- Joins the ring gear of a robot's roll axis to the forearm, and leads cables through the middle. Clear way of 45 mm or more.
- Datum: the rear face of the crossed roller bearing; positions along the axis, forward positive.
- Bearing inner ring: bore 80 mm, from 0 to 22. The forearm's own spigot fills the front 10 mm of that bore.
- Ring gear: front face at −15, bore 80 × 6 mm deep.
- Ten M5 screws on a 97 mm circle run from the ring gear through to the forearm. Bonded seals under their heads, and liquid sealant between the gear and this part, keep oil out of their holes.
- Lip seals: 110 × 130 × 8 from −9 to −1, and 60 × 80 × 8 from −125 to −117. Gear oil lies between them.
- Peak torque 155 N m, 60 rpm, ±200°.
- 200 a year.

Torque only crosses a short flange here, from ring gear to bearing ring. The long tail behind it is a lining that keeps oil away from the cables. Both seals need hard, smooth tracks, so the piece is C45 turned from hollow bar, with the tracks hardened and ground together with the seats.

The flange is 110 mm across and 15 mm thick, and its rim is the front seal's track. Ten 5.5 mm holes let the screws clamp gear, spindle, bearing and forearm as one stack. The holes leave 3.75 mm of metal under the track.

Short pilots centre the neighbours: 79.97 mm, 5 mm long, in the gear, and 79.98 mm, 10 mm long, in the bearing, which leaves the rest of the ring to the forearm.

The tail is 60 mm outside and 50 mm inside, and ends at −128, 3 mm past the rear seal. The rear seal is pushed on there against its lip. A 1 mm chamfer at 45° would start at 58 mm, 2 mm too wide, and could turn the lip under, so the end has a smooth lead-in from 56 to 60 mm over a length of 4 mm, about 27° to the axis. It stops at −124, and the lip runs on the full track, near the seal's front. The flange has only a 1 mm chamfer at 45°, but enters the front seal from behind the lip, where a fitting sleeve will do.

The part in CadQuery (millimetres):

```python
"""J4 spindle, with z forward along its axis. The bearing's rear face, the brief's datum, lies at z = 60."""

import cadquery as cq

CLEARANCE = {5: 5.5}

J4_FRONT = 60
J4_BACK = -62
J4_BEARING_BORE = 80
J4_INNER_CIRCLE = 97
SPINDLE, PASSAGE = 60, 50
J4_FRONT_SEAL = (110, 130, 8)
SPINDLE_FLANGE = 15
J4_RING_BORE = 80
SPINDLE_END = J4_BACK - 6
TAIL_LEAD_IN = (56, 4)  # diameter at the end, and length; smooth, for the rear seal is pushed on here against its lip
EDGE = 1

FLANGE_BACK = J4_FRONT - SPINDLE_FLANGE
SHOULDER = FLANGE_BACK - 5
NOSE_END = J4_FRONT + 10

tail = SPINDLE / 2
spigot = (J4_RING_BORE - 0.03) / 2
flange = J4_FRONT_SEAL[0] / 2
nose = (J4_BEARING_BORE - 0.02) / 2
bore = PASSAGE / 2

# half section as (radius, z), with its edges broken
section = [
    (TAIL_LEAD_IN[0] / 2, SPINDLE_END),
    (tail, SPINDLE_END + TAIL_LEAD_IN[1]),
    (tail, SHOULDER),
    (spigot - EDGE, SHOULDER),
    (spigot, SHOULDER + EDGE),
    (spigot, FLANGE_BACK),
    (flange - EDGE, FLANGE_BACK),
    (flange, FLANGE_BACK + EDGE),
    (flange, J4_FRONT - EDGE),
    (flange - EDGE, J4_FRONT),
    (nose, J4_FRONT),
    (nose, NOSE_END - EDGE),
    (nose - EDGE, NOSE_END),
    (bore + EDGE, NOSE_END),
    (bore, NOSE_END - EDGE),
    (bore, SPINDLE_END + EDGE),
    (bore + EDGE, SPINDLE_END),
]

spindle = cq.Workplane("XZ").polyline(section).close().revolve(360, (0, 0, 0), (0, 1, 0))

# screws
screws = (
    cq.Workplane("XY", origin=(0, 0, J4_FRONT))
    .polarArray(J4_INNER_CIRCLE / 2, 0, 360, 10)
    .circle(CLEARANCE[5] / 2)
    .extrude(-SPINDLE_FLANGE)
)

result = spindle.cut(screws)
```
